- Cross bar under the thin floor of a drone's battery bay. Three are used, at the bay's front, middle and rear.
- Datum: the bar's middle, y along the bar.
- M8 screws pass up through it at y = ±170. They clamp it between 14 mm posts on the floor above (nuts at the middle bar) and 14 mm spacers below.
- Front: M6 screws come down at y = ±93. Rear: M6 at y = ±71 and ±115. Middle: none. All of them reach 8.8 mm below the floor.
- Two 20 kg batteries rest on the floor, centred on y = ±93. At peak acceleration, which is full thrust with no cargo, each presses with 0.74 kN, and one bar may have to take both.
- Wet, dusty, shaken.
- 150 a year.

This is a beam held at y = ±170 with 0.74 kN at y = ±93 on each side. The moment between the loads is 0.74 kN × 77 mm = 57 N m.

I make it from flat 7075-T6 bar of 20 × 10 mm, sawn to 366 mm, drilled and then anodised against the wet. At a thread 14 mm of width remains, 233 mm³, so the stress is 245 MPa, about half of the 480 MPa or so at which this alloy yields. The same bar in 6061 would be just too weak, with a yield of 240. The 10 mm thickness also holds the full 8.8 mm of each M6 screw without letting it through, and the 20 mm width supports the 14 mm posts and spacers all round.

The three places ask for different threads, but I drill all six in every bar. One piece then fits anywhere and can't be mixed up, at the cost of a few unused holes. Two 9 mm holes pass the M8 screws. A jig sets all eight holes.

The part in OpenSCAD (millimetres):

```openscad
// Floor bearer.

$fn = 96;
eps = 0.01;

CLEAR_8 = 9;
POST_Y = 170;
BEARER_L = 366;  // flat bar of 7075-T6, anodised; 6061 would yield at the threads
BEARER_W = 20;
BEARER_T = 10;
PACK_Y = 93;
STOP_BOLT = 22;
PACK_SCREWS = [PACK_Y, -PACK_Y];
STOP_SCREWS = [for (y = [PACK_Y, -PACK_Y], side = [1, -1]) y + side * STOP_BOLT];
BEARER_THREADS = concat(PACK_SCREWS, STOP_SCREWS);

module hole(y, d) {
    translate([0, y, -eps])
        cylinder(d = d, h = BEARER_T + 2 * eps);
}

module bearer() {
    difference() {
        translate([-BEARER_W / 2, -BEARER_L / 2, 0])
            cube([BEARER_W, BEARER_L, BEARER_T]);
        for (y = [POST_Y, -POST_Y])
            hole(y, CLEAR_8);
        for (y = BEARER_THREADS)
            hole(y, 6);
    }
}

bearer();
```
